Design the pair of front legs on which a hopping toy stands. Datum: x forward from the key's axis, y from the mid-plane, z from the top of the deck that carries the legs.

Two clips grip the legs at x = 23.2 to 25.2, with the gripped axis at y = ±6.3 and z = 0.5. Each leg ends in a soft boot with a 0.9 mm hole. The hole runs 8 mm down to a heel at (40.6, ±21.8, -28.7), turns with a 3 mm radius, and ends at (45.0, ±22.3, -27.4).

On the deck, a pivot at x = 20, y = 0 stands 0.5 mm proud. A weight whirls about a lengthwise axis at z = -9.3, with a radius of 11 mm, from x = 34.8 to 41.2.

One boot may take the full 3.7 N of each hop, pressing upward about 23 mm out from its clip. The legs must spring back and mustn't roll in the clips. Yearly need: 50,000.

Two separate legs could roll in their clips, so both are bent from one wire, joined across the deck. The joining bar rises to z = 3.4 and passes over the pivot.

The wire is 1.0 mm stainless spring steel, which lies on the deck with its axis at 0.5 mm and stretches the boot's hole by a tenth. The hop load gives 3.7 × 23 = 85 N mm at the clip, or 870 MPa. Hard spring wire bears that; at 0.8 mm it would see 1,700 MPa, about its yield.

Past the clip each leg first splays outward on the level for 3 mm, then runs straight down to its heel. It passes the whirling weight with about 2.7 mm to spare. Bends have a 2 mm radius, and 3 mm in the boots to follow their holes. A CNC bender makes the whole shape from one length. The ends are chamfered 0.2 mm so that they slide into the boots.

CAD program (FreeCAD, mm):

```python
"""Lower front legs."""

import FreeCAD as App
import Part
from FreeCAD import Vector
import math

DECK = 30  # top of the leg carrier
EDGE = 0.2
FRAME_W = 12.6
WIRE_D, WIRE_BEND = 1, 2
WIRE_Z = DECK + WIRE_D / 2
OUTER_Y = FRAME_W / 2
LOWER_FRONT_X, LOWER_FRONT_SPLAY, LOWER_FRONT = 26.1, (47, 0, 3), (47, -58)
BAR_X = 20.4
BAR_Z = 33.4
BAR_FOOT_X = 22
BOOT_D = 3.9
BOOT_ANGLE = 82
BOOT_BEND = 3
WIRE_TOE = 4.6
TOES = {"lower front": -12}  # turn of each boot on its wire, from +x


def polar(r, angle):
    return r * math.cos(math.radians(angle)), r * math.sin(math.radians(angle))


def way(heading, rise, length=1):
    return Vector(*polar(math.cos(math.radians(rise)), heading), math.sin(math.radians(rise))) * length


def other_side(p):
    return Vector(p.x, -p.y, p.z)


def boot_forward(along, turn):
    """The boot's forward direction, square to the wire that comes down into it."""
    forward = Vector(1, 0, 0) - along * along.x
    forward.normalize()
    return App.Rotation(along, turn).multVec(forward)


def to_floor(root, heading, rise, turn):
    """The heel of a lower leg whose boot stands on the table."""
    along = way(heading, rise)
    forward = boot_forward(along, turn)
    # the lowest point of the boot's mid-line is on its bend
    setback = BOOT_BEND * math.tan(math.radians(BOOT_ANGLE / 2))
    centre = root - along * setback + forward * BOOT_BEND
    sole = centre.z - BOOT_BEND * math.hypot(along.z, forward.z) - BOOT_D / 2
    return root + along * (sole / -along.z)


start = Vector(LOWER_FRONT_X, OUTER_Y, WIRE_Z)
root = start + way(*LOWER_FRONT_SPLAY)
lower_front = [start, root, to_floor(root, *LOWER_FRONT, TOES["lower front"])]


def leg(corners, turn):
    """Its corners, and the wire's end in the boot's toe."""
    before, heel = corners[-2:]
    along = heel - before
    along.normalize()
    down, forward = polar(WIRE_TOE, BOOT_ANGLE)
    return [*corners, heel + along * down + boot_forward(along, turn) * forward]


def bow(half):
    return [other_side(p) for p in reversed(half)] + half


LOWER_FRONT_WIRE = bow([
    Vector(BAR_X, OUTER_Y, BAR_Z),
    Vector(BAR_FOOT_X, OUTER_Y, WIRE_Z),
    *leg(lower_front, TOES["lower front"]),
])


def wire_bends(corners):
    return [BOOT_BEND, *[WIRE_BEND] * (len(corners) - 4), BOOT_BEND]


def fillet_polyline(corners, radii):
    """A wire through the corners, with an arc at each inner one."""
    edges = []
    last = corners[0]
    for before, corner, after, radius in zip(corners, corners[1:], corners[2:], radii):
        back = before - corner
        back.normalize()
        ahead = after - corner
        ahead.normalize()
        half_angle = back.getAngle(ahead) / 2
        setback = radius / math.tan(half_angle)
        inward = back + ahead
        inward.normalize()
        arc_start = corner + back * setback
        arc_middle = corner + inward * (radius / math.sin(half_angle) - radius)
        arc_end = corner + ahead * setback
        edges.append(Part.LineSegment(last, arc_start).toShape())
        edges.append(Part.Arc(arc_start, arc_middle, arc_end).toShape())
        last = arc_end
    edges.append(Part.LineSegment(last, corners[-1]).toShape())
    return Part.Wire(edges)


corners = LOWER_FRONT_WIRE

line = fillet_polyline(corners, wire_bends(corners))
profile = Part.Wire([Part.makeCircle(WIRE_D / 2, corners[0], corners[1] - corners[0])])
wire = line.makePipeShell([profile], True, False)

# the rims of the wire's two ends
rims = [
    e for e in wire.Edges
    if min((e.CenterOfMass - corners[0]).Length, (e.CenterOfMass - corners[-1]).Length) < 0.01
]
result = wire.makeChamfer(EDGE, rims)
Part.show(result)
```
